Three blade shafts hang under a robot's boom, each in a pair of bearing blocks. Chains pull the blocks along the boom, and each pair needs a stop behind it. Positions across the boom are from its centreline, positive toward the chains.

- Boom underside: flat, 40 mm wide, with slots for M5 nuts at ±10.
- Block feet: 5 mm thick, 16 mm wide, centred at ±10, with 4 mm corner radii. They lie against the boom.
- Worst load: 2 kN along the boom from the foot at +10. That foot's own screws hold about 1.2 kN by friction.
- The stop must follow when the blocks are moved to tighten a chain, and help to keep the pair square.
- Two stops share a 104 mm gap between neighbouring pairs. The nearest chain begins at +22.
- Soil and dust. Three a year.

The load comes in line with the slot at +10, so I put all the screws there. Three M5 screws at 4 kN each, with a friction of 0.15, hold 1.8 kN. The foot's own screws leave only 0.8 kN for them to take. Because the stop is held by friction in a slot, it can move to any place the chain asks for.

It is a plain block, laser-cut from 5 mm aluminium, as thick as the feet, so it meets their full edge. It is 50 mm long; two leave about 4 mm free in the shared gap. The three 5.5 mm holes are 16 mm apart.

Across the boom it runs from -9 to 18. That backs the whole loaded foot and touches about 2 mm of the other foot's straight edge. The second contact only helps to square the pair. It carries no load.

The part in build123d (millimetres):

```python
"""Chain stay. A stop under the boom that backs the bearing foot at y = 10 against the chain's pull and helps to square the pair. It slides in the slot at y = 10 when the pair is moved to take up the chain."""

from build123d import *

BLOCK_FOOT = 5
CLEAR = {2.2: 2.5, 2.9: 3.2, 4: 4.5, 5: 5.5, 6: 6.6}  # clearance holes
BOOM_W = 40
BOOM_SLOT = BOOM_W / 4
STAY_L, STAY_YS, STAY_T, STAY_PITCH = 50, (-9, 18), BLOCK_FOOT, 16
CUT = Mode.SUBTRACT
STAY_SCREWS = [(k * STAY_PITCH, BOOM_SLOT) for k in (-1, 0, 1)]

with BuildPart() as part:
    with BuildSketch():
        with Locations((0, sum(STAY_YS) / 2)):
            RectangleRounded(STAY_L, STAY_YS[1] - STAY_YS[0], 1)
        with Locations(*STAY_SCREWS):
            Circle(CLEAR[5] / 2, mode=CUT)
    extrude(amount=STAY_T)

result = part.part
```
